Design the foot that joins one leg of a robot stand to a concrete floor.

The leg is a 120 x 120 mm steel box section, 6 mm thick, and stands upright on the middle of the foot. Four M16 floor anchors hold it; the concrete asks for at least 150 mm between them. Fitters need room for washers and a socket beside the leg. The foot may cover up to 300 x 300 mm.

In the worst case the robot's shoulder drive pulls the leg up with 12 kN, while the swivel drive adds 0.6 kNm of bending at the foot. Both reverse. The floor is damp, and the stand is moved every season. Yearly need: 4,000.

A flat plate does this job. I cut it by laser from 20 mm S235, which welds readily to the leg, and tumble it before the stand is painted.

The anchors go on a 170 mm square, which meets their spacing. Each hole's centre is then 25 mm outside the line of the leg's face, and sits off its corner, where washer and socket have room. The holes are 18 mm, to take up drilling errors in concrete. A 220 mm square leaves 16 mm of metal outside them. Corners are rounded to 15 mm.

One pair of anchors takes 6 kN of the pull and 0.6 / 0.17 = 3.5 kN from bending. At the leg's face that is 9,500 x 25 / (220 x 20² / 6) = 16 MPa. Strength would allow a thinner plate; 20 mm helps it stay flat when the leg is welded on.

The model, in FreeCAD:

```python
"""Foot plate."""

import FreeCAD as App
import Part
from FreeCAD import Vector

STAND_PLATE = 20
FOOT = 220
ANCHORS = 170
ANCHOR_HOLE = 18

plate = Part.makeBox(FOOT, FOOT, STAND_PLATE, Vector(-FOOT / 2, -FOOT / 2, 0))
upright = [e for e in plate.Edges if e.BoundBox.ZLength > STAND_PLATE / 2]
plate = plate.makeFillet(15, upright)

holes = [
    Part.makeCylinder(ANCHOR_HOLE / 2, STAND_PLATE + 2, Vector(x, y, -1))
    for x in (-ANCHORS / 2, ANCHORS / 2)
    for y in (-ANCHORS / 2, ANCHORS / 2)
]
plate = plate.cut(holes)

result = plate
Part.show(result)
```
